A rail cart carries two inductive switches, one for each direction. As the cart nears an end of its track, one of them must sense a fixed steel target, and go on sensing it up to the buffers.

Heights are from the underside of the rail's foot, distances from the web's face.
- Rail: web 11 mm thick, flat from 28 to 70 mm high; it may be drilled, and its other holes lie at 52. The foot reaches 41 mm out and rises from 8 at its edge to 19 at the web. Clips, whose places aren't set yet, hold it to the hall's floor.
- Switch: 40 mm wide, middle 197.5 mm out, sensing face at 160, rated range 30 mm.
- Sensing starts 400 mm before the cart meets its buffers and continues to the end, with at least 50 mm to spare.
- Wheel flanges pass down to 87 mm high within 60 mm of the web. Further out, the cart's lowest parts pass at 157.
- Indoors, dusty.
- 100 a year.

The target has to sit high under the switch, yet stay low beside the rail where the wheel flanges pass. That gives a stepped section: a leg on the rail's web, a low floor over the foot, a riser, and a top turned outward.

I laser cut it from 4 mm S235, which the switch senses well, and fold it with 5 mm inside radii. Powder coating suits the hall.

- The leg is 42 mm high and fills the web's flat. Two 13.5 mm holes, 360 apart and at the height of the rail's other holes, take M12 bolts.
- The floor's top is at 32, so flanges clear it by 55 mm. Its underside passes only 20 mm over the foot's edge, too low for a bolted rail clip, so no clip may stand on the vane's side of the rail within the vane's 500 mm.
- The top is 60 wide under a 40 mm switch, which allows for the cart's side float. At 142 high it leaves 18 mm to the sensing face and 15 mm to the cart's lowest parts.
- The length is 500: the 400 asked, and 100 beyond the switch's last position.

The part in CadQuery (millimetres):

```python
"""Limit vane. Its leg at -x lies on the rail's web, and its top runs under a limit switch.
z = 0 is the underside of the vane's floor, 28 above the underside of the rail's foot; the web's face lies at x = -85.75"""

import cadquery as cq

GAUGE = 1435
RAIL_HEAD = 51
RAIL_WEB = 11
TRACK_X = (GAUGE + RAIL_HEAD) / 2
WEB_LOW, WEB_HIGH, WEB_HOLE_Z = 28, 70, 52  # the flat of the rail's web, and the height of its holes
LIMIT_X, LIMIT_Z, LIMIT_GAP = 540, 160, 18  # the sensing face, and its height over the vane
VANE_L, VANE_T, VANE_R = 500, 4, 5
VANE_TOP, VANE_BOLTS = 60, (-180, 180)  # M12
VANE_SPAN, VANE_H = TRACK_X - RAIL_WEB / 2 - LIMIT_X - VANE_TOP / 2 + VANE_T, LIMIT_Z - LIMIT_GAP - WEB_LOW
CLEARANCE = {3: 3.2, 5: 5.5, 6: 6.6, 8: 9, 10: 11, 12: 13.5, 16: 18}

outer = VANE_R + VANE_T
side = VANE_SPAN / 2
vane = (
    cq.Workplane("XZ")
    .moveTo(-side + outer, 0)
    .lineTo(side - outer, 0)
    .tangentArcPoint((outer, outer))
    .lineTo(side, VANE_H - outer)
    .tangentArcPoint((VANE_R, VANE_R))
    .lineTo(side - VANE_T + VANE_TOP, VANE_H - VANE_T)
    .vLine(VANE_T)
    .lineTo(side + VANE_R, VANE_H)
    .tangentArcPoint((-outer, -outer))
    .lineTo(side - VANE_T, outer)
    .tangentArcPoint((-VANE_R, -VANE_R))
    .lineTo(-side + outer, VANE_T)
    .tangentArcPoint((-VANE_R, VANE_R))
    .lineTo(-side + VANE_T, WEB_HIGH - WEB_LOW)
    .hLine(-VANE_T)
    .lineTo(-side, outer)
    .tangentArcPoint((outer, -outer))
    .close()
    .extrude(VANE_L / 2, both=True)
)
holes = (
    cq.Workplane("YZ")
    .pushPoints([(y, WEB_HOLE_Z - WEB_LOW) for y in VANE_BOLTS])
    .circle(CLEARANCE[12] / 2)
    .extrude(-VANE_SPAN)
)

result = vane.cut(holes)
```
